This piece ends a quadcopter's carbon arm tube and slides into a socket in the body. It is for clockwise-rotor arms: 4,000 a year.

Datum: the tube's axis, x outward.
- Tube: 9.95 mm outside, 8 mm bore, starting at x = 8.5. A 2.55 mm cross hole along y at x = 13.5 must line up with this piece.
- Socket: 14 H7 bore from x = −3.5, with a 90° seat opening to 15.2 mm at x = 23.5.
- Locking: a vertical pin at (5.5, −6.8) tapers 1:5, from 4.47 mm at z = −5.5 to 2.47 mm at z = 4.5. It is pushed up with about 26 N, and must draw the arm home, take up side play and set its roll.
- A connector's 10.4 mm spigot enters the inner end from x = −2 to 2.75 and must float 0.25 mm. It has a 2.6 mm blind hole at x = 0, on the −y side, for a retainer.
- Three 3 mm leads pass through.
- Bending at the socket's mouth: 7.4 N m.

The fits are all round and coaxial, so the plug is turned from 6061-T6 and only the notch is milled.

A 13.96 mm shank slides in the bore. A 45° shoulder rises to a 15.6 mm collar and forms the 90° cone that meets the seat. The two ends of the 25 mm engagement share the 7.4 N m as about 300 N each.

The notch has a 2.5 mm radius and leans with the pin's taper, so they touch along a line. Contact lies 40° round toward the nose. With friction of 0.15, 26 / (0.1 + 0.3) = 65 N acts there: 42 N draws the cone home and 50 N presses sideways. About 0.9 mm of wall remains under the notch.

The tube sits 19.5 mm deep in a 10.1 mm bore, leaving 0.075 mm for epoxy. A dowel hole clocks it. The inner cup is 10.9 mm across, so the connector floats, and an M2 thread takes its retaining screw.

CAD program (build123d, mm):

```python
"""Root plug CW."""

import functools
import math
from build123d import *

M2 = 2
TUBE_BORE, GLUE_BORE, TUBE_END = 8, 10.1, 8.5
DOWEL_SEAT = 2.48
DOWEL_FROM_END = 5
SOCKET_END = 23.5
SOCKET_CONE_D = 15.2
PIN_AT = (5.5, 6.8)
PIN_HOLE = 4.5
PIN_TIP_HOLE = 2.5
PIN_PLAY = 0.03
PIN_D, PIN_TIP_D = PIN_HOLE - PIN_PLAY, PIN_TIP_HOLE - PIN_PLAY
TAPER_START = -5.5
TAPER_END = 4.5
NOTCH_R, NOTCH_ANGLE = 2.5, 40  # the pin bears this far round from the side toward the plug's nose
COLLAR_D, COLLAR_END, COLLAR_EDGE = 15.6, 28, 0.8
PLUG_D, PLUG_NOSE, PLUG_EDGE, CUP_D, CUP_END = 13.96, -2, 0.4, 10.9, 3
KEEPER_X = 0
UP = (Align.CENTER, Align.CENTER, Align.MIN)
SIDEWAYS = Rot(-90, 0, 0)  # turns +z to +y


def notch_axis(z):
    """The middle of the notch at a height. It leans with the pin's taper, so that the two touch along a line."""
    lean, angle = (PIN_D - PIN_TIP_D) / 2 / (TAPER_END - TAPER_START), math.radians(NOTCH_ANGLE)
    off = NOTCH_R * math.hypot(1, lean) - PIN_D / 2 + (z - TAPER_START) * lean
    return Vector(PIN_AT[0] + off * math.sin(angle), PIN_AT[1] + off * math.cos(angle), z)


def collar_start(diameter):
    """Where the root plug's cone has that diameter."""
    return SOCKET_END + (diameter - SOCKET_CONE_D) / 2


@functools.cache
def make_root_plug_ccw():
    """Bonded and pinned over the tube's end. Only its collar stands out of the socket, which it closes when the arm is home."""
    outer, collar, seat, bore, cup = PLUG_D / 2, COLLAR_D / 2, GLUE_BORE / 2, TUBE_BORE / 2, CUP_D / 2
    with BuildPart() as plug:
        with BuildSketch(Plane.XZ):
            Polygon((PLUG_NOSE, cup), (CUP_END, cup), (CUP_END, bore), (TUBE_END, bore), (TUBE_END, seat), (COLLAR_END - PLUG_EDGE, seat), (COLLAR_END, seat + PLUG_EDGE),
                    (COLLAR_END, collar - COLLAR_EDGE), (COLLAR_END - COLLAR_EDGE, collar), (collar_start(COLLAR_D), collar), (collar_start(PLUG_D), outer),
                    (PLUG_NOSE + PLUG_EDGE, outer), (PLUG_NOSE, outer - PLUG_EDGE), align=None)
        revolve(axis=Axis.X)
        with Locations(Plane(notch_axis(0), z_dir=notch_axis(1) - notch_axis(0))):
            Cylinder(NOTCH_R, 2 * PLUG_D, mode=Mode.SUBTRACT)
        for x, diameter in ((KEEPER_X, M2), (TUBE_END + DOWEL_FROM_END, DOWEL_SEAT)):
            with Locations(Pos(x, 0, 0) * SIDEWAYS):
                Cylinder(diameter / 2, PLUG_D, align=UP, mode=Mode.SUBTRACT)
    return plug.part


piece = make_root_plug_ccw()

with BuildPart() as mirrored:
    add(piece)
    mirror(about=Plane.XZ, mode=Mode.REPLACE)

result = mirrored.part
```
